One upright shaft drives a robot vacuum's side brush and is also the journal on which the brush arm swings. A million are needed each year.

From the foot upward, heights from the module's underside:
- Space below ends at z 2.7.
- z 5: a 1.5 mm spring pin through the shaft drives a gear and carries the arm.
- z 8.6 to 16.6: roller clutch for a 4 mm h6 shaft, its rollers running directly on the shaft.
- z 18 to 21: bronze bush, 4 mm bore, whose top face takes the downward thrust. The shaft is fitted from above.
- z 22 to 31.6: plastic gear with a 3.96 mm bore, pressed on from above.
- z 35.3 to 38.3: bronze bush, 2 mm bore, in a housing whose hole below it is 4.5 mm wide.

Stall torque is 0.31 N m; speed up to 336 rpm.

The clutch's rollers need a hard race, so the steel is 16MnCr5, cased and ground where it runs. Cold heading suits a million: it extrudes the thin top and upsets the collar with no chips. The gear's grip comes from a knurl rolled afterwards, and the cross hole is drilled before hardening.

The stem stays 4 mm from the foot to z 31.6, so that clutch, lower bush and gear share one diameter. A 6 mm collar at z 21 to 22 rests on the bush and sets the gear's height. Above the gear the shaft tapers over 2 mm to the 2 mm journal, which ends at z 38.8, just past its bush.

The weakest section in the drive is at the 1.5 mm cross hole. There the torsion modulus is π x 4³/16 - 1.5 x 4²/6 = 8.6 mm³, so a stall gives 307 / 8.6 = 36 MPa nominal, low for this steel. The foot is chamfered to enter the bush and the clutch.

CAD program (FreeCAD, mm):

```python
"""Pivot shaft."""

import FreeCAD as App
import Part
from FreeCAD import Vector

PIVOT_GEAR_Z = (22, 26.5, 31.3)  # foot of the hub, foot and top of the teeth
PIVOT = (0, 0)
SHAFT_D, SHAFT_TOP_D = 4, 2  # h6, the roller clutch's race
SHAFT_Z, SHAFT_COLLAR_Z, SHAFT_COLLAR_D = (3, 38.8), (21, PIVOT_GEAR_Z[0]), 6
SHAFT_NECK_Z = 31.6
CROSS_PIN_D = 1.5
CROSS_PIN_Z = 5


def turned(profile, at=PIVOT):
    """A profile of (radius, z) revolved about an upright axis."""
    x, y = at
    points = [Vector(x + r, y, z) for r, z in profile]
    section = Part.Face(Part.makePolygon(points + points[:1]))
    return section.revolve(Vector(x, y, 0), Vector(0, 0, 1), 360)


def shaft_profile():
    """(radius, z) of the pivot shaft from foot to top."""
    r, top, collar = SHAFT_D / 2, SHAFT_TOP_D / 2, SHAFT_COLLAR_D / 2
    (z0, z1), (c0, c1) = SHAFT_Z, SHAFT_COLLAR_Z
    return [(0, z0), (r - 0.3, z0), (r, z0 + 0.6), (r, c0), (collar - 0.2, c0), (collar, c0 + 0.2), (collar, c1 - 0.2), (collar - 0.2, c1),
            (r, c1), (r, SHAFT_NECK_Z), (top, SHAFT_NECK_Z + 2), (top, z1 - 0.3), (top - 0.3, z1), (0, z1)]


shaft = turned(shaft_profile())
cross_pin = Part.makeCylinder(CROSS_PIN_D / 2, 2 * SHAFT_D, Vector(-SHAFT_D, 0, CROSS_PIN_Z), Vector(1, 0, 0))

result = shaft.cut(cross_pin)
Part.show(result)
```
